- Frame and guideway of a small ball screw slide, 230 mm long; 1,500 a year.
- Datum: machine plate z = 0, centreline y = 0, one end x = 0.
- The slider runs on two rows of 3.175 mm balls at y = ±19.15, z = 15, with 45° contact. Its body is 38 wide; the underside is at z = 6.5 out to y = ±9.2, then rises at 30°. Its overhanging pads start at z = 30.
- A 0.5 mm wire travels outside each row, centred at y = ±21.05.
- Ten M4 socket screws hold it down: y = ±14, 50 pitch, first at x = 15.
- End supports: M3 screws at (y, z) = (±20, 6.5) at both ends, and (±13, 3.9) at x = 230. Pressed 2.5 mm dowels, 4.5 deep, at (±13, 3.9) at x = 0 and (±16.8, 3.6) at x = 230.
- Static load: 10,900 N down through 28 balls.
- Width limit 55.

The rail must be a stiff frame with hard, accurate ball tracks. It is C45, milled from stress-relieved bar, with induction-hardened grooves that are form-ground after straightening. At 345 m a year a special drawn section isn't worth its tooling.

Each ball carries 10,900 / (28 × sin 45°) = 551 N, so the grooves are gothic arches of 1.65 radius, close round the ball. A slot 1 mm high at the groove's root gives the wire its room and still leaves 2.3 mm of wall. The walls are 4.5 thick and clear the slider by 0.3.

The floor rises at 30° like the slider's underside, which thickens the corners where the walls bend. Two feet, 8 wide and 1 high, bear directly under the bolt rows. Counterbores leave 2 mm under the M4 heads, whose tops end at z = 6, below the slider.

The part in build123d (millimetres):

```python
"""Rail."""

from functools import cache
from math import pi, radians, sin, tan
from build123d import *

PITCH = {2: 0.4, 2.5: 0.45, 3: 0.5, 4: 0.7}
CLEAR = {2: 2.4, 2.5: 2.9, 3: 3.4, 4: 4.5}
DRILL_POINT = 140
REAM_STOCK, REAM_SHORT = 0.2, 0.5  # on the diameter, and from the drilled depth
LEAD_IN = 0.5
RAIL_L, RAIL_W, RAIL_H = 230, 48.6, 18.5
CHANNEL_W, FLOOR_Z, FLOOR_W, SLOPE, QUENCH_R = 38.6, 5, 18, 30, 0.5
FOOT_W, FOOT_H = 8, 1
DATUM_TOP, FLANK_RELIEF = 8, 0.5
BASE_Y, BASE_PITCH, BASE_PAIRS = 14, 50, 5
BASE_COUNTERBORE, BASE_FLOOR = 7.5, 2
OUTER_SCREW, INNER_SCREW = (20, 6.5), (13, 3.9)  # y, z of the M3 in the rail's ends; the inner pair is at x = 230 only
RAIL_TAP = 7
DOWEL_D = 2.5
DOWEL_IN = 4.5
FAR_DOWEL, NEAR_DOWEL = INNER_SCREW, (16.8, 3.6)  # y, z
BREAK = 0.3  # lead-in of the dowel holes
GUIDE_Y, GUIDE_Z = 19.15, 15
GUIDE_GROOVE, GUIDE_ARCH_R = 3.177, 1.65  # across the 45 degree contacts, and the flanks' radius; the balls are graded to the groove, to preload the slider by 69 N
ROOT_W, ROOT_DEPTH = 1, 2.35  # the wheel's run-out at the root, from the ball's middle; in the rail it takes the retainer wire
CORNER = 1


def outline(points):
    """A face through corners (u, v), or (u, v, radius) where a corner is rounded."""
    face = Face(Wire.make_polygon([(p[0], p[1], 0) for p in points]))
    for u, v, radius in (p for p in points if len(p) == 3):
        face = face.fillet_2d(radius, [face.vertices().sort_by_distance((u, v, 0))[0]])
    return face if face.normal_at().Z > 0 else -face


def both_sides(half):
    """The corners of a section that is symmetric about u = 0, from those of its right half."""
    return half + [(-p[0], *p[1:]) for p in reversed(half)]


def facing(point, way):
    """A place at point whose z axis points along way."""
    return Plane(point, z_dir=way).location


def turned(profile):
    """A solid of revolution about z from corners (radius, z)."""
    with BuildPart() as part:
        with BuildSketch(Plane.XZ):
            add(outline(profile))
        revolve(axis=Axis.Z)
    return part.part


def drill_depth(d, depth):
    """How deep the core hole of a blind thread goes at its full diameter."""
    return depth + 2 * PITCH[d]


@cache
def tapped_hole(d, depth, drilled=None):
    """What drill and tap take out below z = 0."""
    core, end = (d - PITCH[d]) / 2, drilled or drill_depth(d, depth)
    return turned([(0, 0), (d / 2, 0), (d / 2, -depth), (core, -depth), (core, -end), (0, -end - core / tan(radians(DRILL_POINT / 2)))])


def ream_depth(depth):
    """How deep the hole for a pin that goes in by depth is drilled."""
    return depth + 1


@cache
def pin_hole(d, depth):
    """What drill and reamer take out below z = 0 for a pin that goes in by depth."""
    core, end = (d - REAM_STOCK) / 2, ream_depth(depth)
    return turned([(0, 0), (d / 2 + BREAK, 0), (d / 2, -BREAK), (d / 2, REAM_SHORT - end), (core, REAM_SHORT - end), (core, -end),
                   (0, -end - core / tan(radians(DRILL_POINT / 2)))])


def pair(y, z):
    return [(-y, z), (y, z)]


BASE_HOLES = [(RAIL_L / 2 + (k - (BASE_PAIRS - 1) / 2) * BASE_PITCH, side * BASE_Y) for k in range(BASE_PAIRS) for side in (-1, 1)]
DOWELS = [facing((x, y, z), (way, 0, 0)) for x, way, spot in ((0, -1, FAR_DOWEL), (RAIL_L, 1, NEAR_DOWEL)) for y, z in pair(*spot)]
CHANNEL_CORNER_Z = FLOOR_Z + (CHANNEL_W - FLOOR_W) / 2 * tan(radians(SLOPE))


def guide_flank(height, stock=0):
    """How far a guide groove reaches from the ball's middle at that height above it."""
    beyond = (GUIDE_ARCH_R - GUIDE_GROOVE / 2) * sin(pi / 4)  # each flank's centre lies so far past the ball's, both ways
    return ((GUIDE_ARCH_R - stock) ** 2 - (height + beyond) ** 2) ** 0.5 - beyond


def guide_tracks():
    """The section of both rows of guide balls: the gothic arches of rail and slider together, with their root grooves."""
    tip = guide_flank(0)
    with BuildSketch() as track:
        with BuildLine():
            for a, b in (((tip, 0), (0, tip)), ((0, tip), (-tip, 0)), ((-tip, 0), (0, -tip)), ((0, -tip), (tip, 0))):
                RadiusArc(a, b, -GUIDE_ARCH_R)
        make_face()
        Rectangle(2 * ROOT_DEPTH, ROOT_W)
    return [Pos(y, z) * track.sketch for y, z in pair(GUIDE_Y, GUIDE_Z)]


outer, inner, upper = RAIL_W / 2, CHANNEL_W / 2, RAIL_W / 2 - FLANK_RELIEF
foot_in, foot_out = BASE_Y - FOOT_W / 2, BASE_Y + FOOT_W / 2
with BuildPart() as rail:
    with BuildSketch(Plane.YZ):
        add(outline(both_sides([
            (foot_in - FOOT_H, FOOT_H), (foot_in, 0), (foot_out, 0), (foot_out + FOOT_H, FOOT_H),
            (outer - CORNER, FOOT_H), (outer, FOOT_H + CORNER), (outer, DATUM_TOP), (upper, DATUM_TOP + FLANK_RELIEF),
            (upper, RAIL_H - LEAD_IN), (upper - LEAD_IN, RAIL_H), (inner + LEAD_IN, RAIL_H), (inner, RAIL_H - LEAD_IN),
            (inner, CHANNEL_CORNER_Z, QUENCH_R), (FLOOR_W / 2, FLOOR_Z)])))
        add(guide_tracks(), mode=Mode.SUBTRACT)
    extrude(amount=RAIL_L)
    # Base holes for M4 socket screws
    with BuildSketch(Plane.XY.offset(BASE_FLOOR)):
        with Locations(*BASE_HOLES):
            Circle(BASE_COUNTERBORE / 2)
    extrude(amount=CHANNEL_CORNER_Z, mode=Mode.SUBTRACT)
    with Locations(*BASE_HOLES):
        Hole(CLEAR[4] / 2, BASE_FLOOR)
    # Threads and dowel holes for the two supports
    with Locations(*[facing((0, y, z), (-1, 0, 0)) for y, z in pair(*OUTER_SCREW)],
                   *[facing((RAIL_L, y, z), (1, 0, 0)) for y, z in pair(*OUTER_SCREW) + pair(*INNER_SCREW)]):
        add(tapped_hole(3, RAIL_TAP), mode=Mode.SUBTRACT)
    with Locations(*DOWELS):
        add(pin_hole(DOWEL_D, DOWEL_IN), mode=Mode.SUBTRACT)

result = rail.part
```
